A cooling fan's rotor turns at 9,000 rpm on this part, which runs in two ball bearings of 2 mm bore, at 2.3 to 4.6 mm and 11.6 to 13.9 mm from the outlet face. It has to slide through the one nearer the inlet from that side, and the other is then slid onto it. A plastic hub is moulded round its inlet end, from 14.2 mm up to a top at 19 mm, and passes on up to 2 mNm. At the other end a standard clip, 0.4 mm thick for a 1.5 mm groove, sits with its outer face at 1.6 mm and holds the bearings' 2 N preload and the rotor's knocks; a label closes the space at 0.15 mm. A washer, 0.3 mm thick and of 2.1 mm bore, fills the gap between the clip and its bearing, and another that between the hub and the other bearing. The need is 500,000 a year, for 40,000 hours of running.

Sliding fit, wear and a clip under load call for hard steel, so this is stainless 420, turned from wire, hardened, then ground on the journal to 1.99 mm. That passes the smallest 2 mm inner ring, and the preload's friction makes both rings turn with it.

It reaches from 0.8 to 18 mm, which keeps it 0.65 mm off the label and leaves 1 mm of plastic over its end. The clip's groove is 0.5 mm wide with a 1.5 mm root, and 0.8 mm of shaft remains beyond it.

The hub's end is knurled to 2.1 mm from 14.4 mm upwards, so the knurl begins 0.2 mm inside the plastic and never meets a bearing. Knurling takes the torque, about 2 N at its radius. A second groove, 0.7 mm wide with a 1.75 mm root, keeps the hub from being pulled off. Both ends are chamfered 0.2 mm to enter the bearings and the mould.

The part in OpenSCAD (millimetres):

```openscad
// Shaft.

$fn = 96;

BEARING_BORE = 2;
BEARING_W = 2.3;
CLIP_Z = 1.6;
CLIP_BORE = 1.5;
WASHER_T = 0.3;
FRONT_BEARING_Z = 11.6;
NOSE_Z = FRONT_BEARING_Z + BEARING_W + WASHER_T;
SHAFT_D = BEARING_BORE - 0.01;  // within 0.002, so that it slides through the smallest inner ring
SHAFT_Z = 0.8;
SHAFT_END = 18;
SHAFT_CHAMFER = 0.2;
KNURL_D = 2.1;
KNURL_Z = NOSE_Z + 0.2;
GROOVE_W = 0.5;  // the clip's groove is as wide as the narrowest blade
// groove that locks the shaft in the hub
ANCHOR_Z = 16.3;
ANCHOR_W = 0.7;
ANCHOR_D = 1.75;

module ring(outside, bore, height) {
    linear_extrude(height)
        difference() {
            circle(d = outside);
            circle(d = bore);
        }
}

module shaft() {
    difference() {
        rotate_extrude()
            polygon([
                [0, SHAFT_Z],
                [SHAFT_D / 2 - SHAFT_CHAMFER, SHAFT_Z],
                [SHAFT_D / 2, SHAFT_Z + SHAFT_CHAMFER],
                [SHAFT_D / 2, KNURL_Z],
                [KNURL_D / 2, KNURL_Z],  // the knurled end lies in the hub
                [KNURL_D / 2, SHAFT_END - SHAFT_CHAMFER],
                [KNURL_D / 2 - SHAFT_CHAMFER, SHAFT_END],
                [0, SHAFT_END]
            ]);
        // [z, width, root]
        for (groove = [[CLIP_Z, GROOVE_W, CLIP_BORE], [ANCHOR_Z, ANCHOR_W, ANCHOR_D]])
            translate([0, 0, groove[0]])
                ring(2 * SHAFT_D, groove[2], groove[1]);
    }
}

shaft();
```
